- Carries the ring magnet of a small motor and drives the first gear, at 500 rpm either way.
- Datum: top of the thrust washer, 5 mm across, on which it runs. Fixed spindle: 2.00 mm.
- Magnet: 20 × 15 × 18 mm, with two notches 3.1 mm wide and 2.2 mm high in its lower end. Its middle belongs at 9.8 mm.
- Gear plate: underside at 20.4 mm, top at 21.6 mm, with a 6.5 mm hole on the axis. It limits upward travel, but must never clamp the rotor, damp or warm.
- First wheel: acetal, 48 teeth, module 0.4, 20°, shift −0.3, 12.0 mm away, from 21.8 to 23.4 mm. It is lowered into mesh from above. Ratio 4 : 1.
- Another wheel passes overhead at 24.4 mm.
- Torque: about 18 mN m in a jam.
- 50,000 a year.

Hub and 12-tooth pinion are one moulding in PA6. Nylon runs well against the acetal wheel, being an unlike plastic, and needs no joint between hub and teeth.

Nylon swells in damp air and grows when warm, so the thrust collar stops at 19.6 mm and leaves 0.8 mm of float under the gear plate. The pinion ends at 23.41 mm. Fully raised it reaches 24.21 mm, 0.2 mm below the wheel overhead.

The magnet is glued on a 14.92 mm seat and stands on a lip 0.8 mm thick, which puts its middle at 9.8 mm. Two keys, 3 mm wide and 2 mm high, enter its notches, so torque does not rest on glue alone.

The body is cored out from below, leaving walls of about 1 mm round the bore and under the magnet; a solid hub would sink and warp. The bore is 2.11 mm and widens over its lowest 4 mm to lead on to the spindle. The top 0.2 mm of the teeth is chamfered to help the wheel into mesh.

CAD program (FreeCAD, mm):

```python
"""Rotor hub. The magnet is glued on its seat with epoxy; it stands on the lip, and two keys carry its torque."""

import FreeCAD as App
import Part
from FreeCAD import Vector
from math import acos, cos, pi, radians, sin, tan

PLATE = 1.21
FLOOR_Z = 2.8
GEAR_PLATE_Z = 24
MAGNET_BORE = 7.5
MAGNET_H = 18
MAGNET_SEAT = 6
MAGNET_PLAY = 0.08
KEY_W = 3
KEY_H = 2
THRUST_T, LIP, LIP_R, HUB_WALL, FLOAT = 0.3, 0.8, 8.5, 1, 0.8  # the end float leaves the nylon hub room to swell and to warm up
COLLAR_T = 0.5
BORE_LEAD = 4
ROTOR_Z = FLOOR_Z + COLLAR_T + THRUST_T
GEAR_BORE = 2.11
STAGES = [(0.4, 12, 48, 0.2, 1.8), (0.5, 12, 40, 2.8, 5), (0.6, 12, 33, 5.5, 7.7), (0.6, 12, 33, 8.2, 11.2)]  # the second wheel passes over the rotor's pinion, clear of its float
SHIFT, BACKLASH, PRESSURE = 0.3, 0.2, radians(20)  # shift and backlash in modules
TOOTH_LEAD, LEAD_SHIFT = 0.2, 0.75  # the first stage's tooth ends are chamfered so high, to an outline with so much less shift
DECK_Z = GEAR_PLATE_Z + PLATE
PINION_HOLE = 6.5


def teeth(z, module, count, shift):
    """Involute spur outline with round roots; one tooth points along +x."""
    base, tip, root = module * count / 2 * cos(PRESSURE), module * (count / 2 + 1 + shift), module * (count / 2 - 1.25 + shift)
    half = (pi / 2 + 2 * shift * tan(PRESSURE) - BACKLASH / 2) / count + tan(PRESSURE) - PRESSURE
    radii = [root + 0.35 * module + (tip - root - 0.35 * module) * k / 4 for k in range(5)]
    flank = []
    for r in radii:
        roll = acos(min(1, base / r))
        flank.append((r, half - tan(roll) + roll))
    pitch = 2 * pi / count

    def at(r, a):
        return Vector(r * cos(a), r * sin(a), z)

    def spline(points):
        curve = Part.BSplineCurve()
        curve.interpolate(points)
        return curve.toShape()

    edges = []
    for k in range(count):
        mid = k * pitch
        up = [at(r, mid - a) for r, a in flank]
        down = [at(r, mid + a) for r, a in flank[::-1]]
        edges += [
            spline(up),
            Part.Arc(up[-1], at(tip, mid), down[0]).toShape(),
            spline(down),
            Part.Arc(down[-1], at(root, mid + pitch / 2), at(radii[0], mid + pitch - flank[0][1])).toShape(),
        ]
    return Part.Wire(edges)


def pinion(z, stage, less=0):
    return teeth(z, STAGES[stage][0], STAGES[stage][1], SHIFT - less)


def tooth_ends(outline, full_z, end_z):
    """Chamfered on tips and flanks, the first stage's teeth turn each other into mesh."""
    return Part.makeLoft([outline(full_z, 0), outline(end_z, 0, LEAD_SHIFT)], True, True)


def turned(profile):
    """Solid of revolution about z from (radius, z) points."""
    points = [Vector(r, 0, z) for r, z in profile]
    face = Part.Face(Part.makePolygon(points + points[:1]))
    return face.revolve(Vector(0, 0, 0), Vector(0, 0, 1), 360)


top, collar, seat = MAGNET_H + LIP, GEAR_PLATE_Z - FLOAT - ROTOR_Z, MAGNET_BORE - MAGNET_PLAY / 2
tip = DECK_Z + STAGES[0][4] - ROTOR_Z

hub = turned([(0, 0), (LIP_R, 0), (LIP_R, LIP), (seat, LIP), (seat, LIP + MAGNET_SEAT), (seat - 0.15, top), (0, top)])
key_l = 2 * LIP_R - 0.4
keys = Part.makeBox(key_l, KEY_W, KEY_H, Vector(-key_l / 2, -KEY_W / 2, LIP))

# cored out round the bearing tube
room = turned([
    (GEAR_BORE / 2 + HUB_WALL, 0),
    (MAGNET_BORE - HUB_WALL, 0),
    (MAGNET_BORE - HUB_WALL - 0.25, top - HUB_WALL),
    (GEAR_BORE / 2 + HUB_WALL + 0.25, top - HUB_WALL),
])
ceiling = max(room.Faces, key=lambda f: f.CenterOfMass.z)
room = room.makeFillet(0.5, ceiling.Edges)

thrust_collar = Part.makeCylinder(PINION_HOLE / 2 + 1.25, collar - top, Vector(0, 0, top))
shaft = Part.Face(pinion(collar, 0)).extrude(Vector(0, 0, tip - TOOTH_LEAD - collar))

# leads on to the spindle and frees the core pin
bore = turned([(0, 0), (GEAR_BORE / 2 + 0.15, 0), (GEAR_BORE / 2, BORE_LEAD), (GEAR_BORE / 2, tip + 1), (0, tip + 1)])

result = (
    hub.fuse(keys)
    .cut(room)
    .fuse(thrust_collar)
    .fuse(shaft)
    .fuse(tooth_ends(pinion, tip - TOOTH_LEAD, tip))
    .cut(bore)
    .removeSplitter()
)
Part.show(result)
```
